This core of a powered prosthetic hand joins wrist, motor and two side plates. Datum: centre of the wrist face, x toward the fingers, y across, z toward the front plate. The wrist flange brings a 9 mm hollow pilot with wires, M3 screws at y ±11, z 9, and a 3 mm pin at z 17.5. The plates bear at z -5.5 and z 22. A gear motor with a 20 mm head stands along z at x 15.5; its face is at z 14.5, with a 9 mm boss and four M2 threads on a 15 mm circle. A 25.7 mm wheel turns about x 31.5 from z 17.4 upward. Its 3 mm stop pin, 7.5 mm off centre and reaching down to z 14.8 with a 0.6 mm chamfer, must be caught with 400 N at 139° from x. The fingertips may be loaded with 40 N, 109 mm ahead. 600 a year.

Every interface here refers to another, so I mill them all in one block of 7075, 28 mm wide and 27.5 mm high between the plates.

A 3 mm wall lies against the wrist, with a column at each side that gives the M3 screws 9.5 mm of depth. The fingertip load makes 40 N x 109 mm = 4.4 N m at the wrist face. With 13 mm from screws to edge, each screw pulls about 170 N, which is light for M3.

The motor hangs from a shelf between z 14.5 and 17, in a pocket with 0.5 mm round its head. The shelf leaves 0.4 mm under the wheel, so the motor's screws are countersunk into it.

The wheel's stop pin lands in a round seat of 3.6 mm diameter at the shelf's edge. There only about 2 mm of the pin's width has metal behind it, over 1.6 mm of height, so 400 N makes about 125 N/mm², which 7075 bears. Two holes for 2 mm pins in each side locate the plates, and threads beside them hold them.

CAD program (FreeCAD, mm):

```python
"""Hand frame."""

import math
import FreeCAD as App
import Part
from FreeCAD import Vector

DOWEL = (2, 6)  # DIN 1472: its grooved half grips, and its plain half locates
PILOT_D = 9
WRIST_STOP_R = 17.5
REAR_IN = -5.5
FRONT_IN = 22
HAND_M, HAND_WHEEL_TEETH, HAND_PINION_TEETH = 0.5, 50, 14
HAND_MOTOR_X = 15.5
AXLE_X = HAND_MOTOR_X + HAND_M * (HAND_WHEEL_TEETH + HAND_PINION_TEETH) / 2
SHUT_R = 7.5
SHUT_ANGLE = 139
SHUT_SEAT = 3.6
SPRING_PIN_D = 3
FRAME_W, FRAME_WALL, COLUMN_X, COLUMN_Y = 28, 3, 9.5, 8
SHELF_Z, SHELF_TOP, PAD_X, SHELF_X = 14.5, 17, 17, 25.5
FRONT_SCREWS = [(13.5, -10.3), (8.2, 0), (13.5, 10.3)]
REAR_SCREW_X, REAR_SCREW_Y, SPIGOT_SCREW_Y, SPIGOT_SCREW_Z = 4, 11.2, 11, 9
FRONT_DOWEL = (15, 6.7)
REAR_DOWEL = (7.5, 11.4)
HAND_HEAD_D = 20
HAND_MOTOR_BOSS, HAND_MOTOR_PCD = 9, 15
SLIP = 0.02
CLEAR = {2: 2.2, 2.5: 2.7, 3: 3.2}
SUNK_SEAT = {2: 4.4, 3: 6.3}


def polar(r, angle, centre=(0, 0)):
    return (centre[0] + r * math.cos(math.radians(angle)), centre[1] + r * math.sin(math.radians(angle)))


def outline(circles, z=0):
    """The face inside a line drawn anticlockwise round circles (x, y, r); a negative r is a hollow."""
    pairs = list(zip(circles, circles[1:] + circles[:1]))
    normals = [math.degrees(math.atan2(b[1] - a[1], b[0] - a[0]) - math.acos((a[2] - b[2]) / math.dist(a[:2], b[:2]))) for a, b in pairs]
    edges = []
    for k, (a, b) in enumerate(pairs):
        before, after = normals[k - 1], normals[k]
        turn = (after - before) % 360 - (360 if a[2] < 0 else 0)
        start, middle, end = (Vector(*polar(a[2], angle, a), z) for angle in (before, before + turn / 2, after))
        edges.append(Part.Arc(start, middle, end).toShape())
        edges.append(Part.LineSegment(end, Vector(*polar(b[2], after, b), z)).toShape())
    return Part.Face(Part.Wire(edges))


HAND_MOTOR_SCREWS = [polar(HAND_MOTOR_PCD / 2, 45 + 90 * k, (HAND_MOTOR_X, 0)) for k in range(4)]
REAR_SCREWS = [(REAR_SCREW_X, s * REAR_SCREW_Y) for s in (-1, 1)]
FRONT_DOWELS, REAR_DOWELS = ([(x, -y), (x, y)] for x, y in (FRONT_DOWEL, REAR_DOWEL))
REAR_TAP, DOWEL_DEPTH = 7.3, 4.5
SHUT_SEAT_AT = polar((SHUT_SEAT - SPRING_PIN_D) / 2, SHUT_ANGLE - 90, polar(SHUT_R, SHUT_ANGLE, (AXLE_X, 0)))


def frame_plan():
    half = FRAME_W / 2
    return outline([(0.5, half - 0.5, 0.5), (0.5, 0.5 - half, 0.5), (PAD_X, 4 - half, 4), (SHELF_X - 4, -5, 4), (SHELF_X - 4, 5, 4), (PAD_X, half - 4, 4)], REAR_IN)


def motor_room():
    """Room for the motor, between two columns."""
    height = SHELF_Z - REAR_IN
    room = Part.makeBox(20, 2 * COLUMN_Y, height, Vector(FRAME_WALL, -COLUMN_Y, REAR_IN))
    room = room.makeFillet(4.2, [e for e in room.Edges if e.BoundBox.ZLength > height / 2])
    opening = Part.makeBox(22, FRAME_W + 10, height, Vector(COLUMN_X, -FRAME_W / 2 - 5, REAR_IN))
    head = Part.makeCylinder(HAND_HEAD_D / 2 + 0.5, height, Vector(HAND_MOTOR_X, 0, REAR_IN))
    return room.fuse(opening).fuse(head).removeSplitter()


def through(r, x, y):
    return Part.makeCylinder(r, FRONT_IN - REAR_IN + 2, Vector(x, y, REAR_IN - 1))


frame = frame_plan().extrude(Vector(0, 0, FRONT_IN - REAR_IN))
frame = frame.cut(motor_room())
frame = frame.cut(Part.makeBox(20, 2 * FRAME_W, 10, Vector(PAD_X, -FRAME_W, SHELF_TOP)))  # room for the wheel
frame = frame.cut(through(HAND_MOTOR_BOSS / 2, HAND_MOTOR_X, 0))
for x, y in HAND_MOTOR_SCREWS:
    sink = (SUNK_SEAT[2] - CLEAR[2]) / 2
    frame = frame.cut(Part.makeCylinder(CLEAR[2] / 2, SHELF_TOP - SHELF_Z, Vector(x, y, SHELF_Z)))
    frame = frame.cut(Part.makeCone(CLEAR[2] / 2, SUNK_SEAT[2] / 2, sink, Vector(x, y, SHELF_TOP - sink)))
    frame = frame.cut(Part.makeCylinder(SUNK_SEAT[2] / 2 + 0.1, FRONT_IN - SHELF_TOP, Vector(x, y, SHELF_TOP)))
frame = frame.cut(through(SHUT_SEAT / 2, *SHUT_SEAT_AT))
for x, y in FRONT_DOWELS:
    frame = frame.cut(through(DOWEL[0] / 2, x, y))
for x, y in REAR_DOWELS:
    frame = frame.cut(Part.makeCylinder(DOWEL[0] / 2, DOWEL[1], Vector(x, y, REAR_IN)))
for x, y in FRONT_SCREWS:
    frame = frame.cut(through(1.5, x, y))
for x, y in REAR_SCREWS:
    frame = frame.cut(Part.makeCylinder(1.25, REAR_TAP, Vector(x, y, REAR_IN)))
frame = frame.cut(Part.makeCylinder(PILOT_D / 2, COLUMN_X, Vector(0, 0, 0), Vector(1, 0, 0)))
for y in (-SPIGOT_SCREW_Y, SPIGOT_SCREW_Y):
    frame = frame.cut(Part.makeCylinder(1.5, COLUMN_X, Vector(0, y, SPIGOT_SCREW_Z), Vector(1, 0, 0)))
frame = frame.cut(Part.makeCylinder((3 + SLIP) / 2, DOWEL_DEPTH, Vector(0, 0, WRIST_STOP_R), Vector(1, 0, 0)))

result = frame.removeSplitter()
Part.show(result)
```
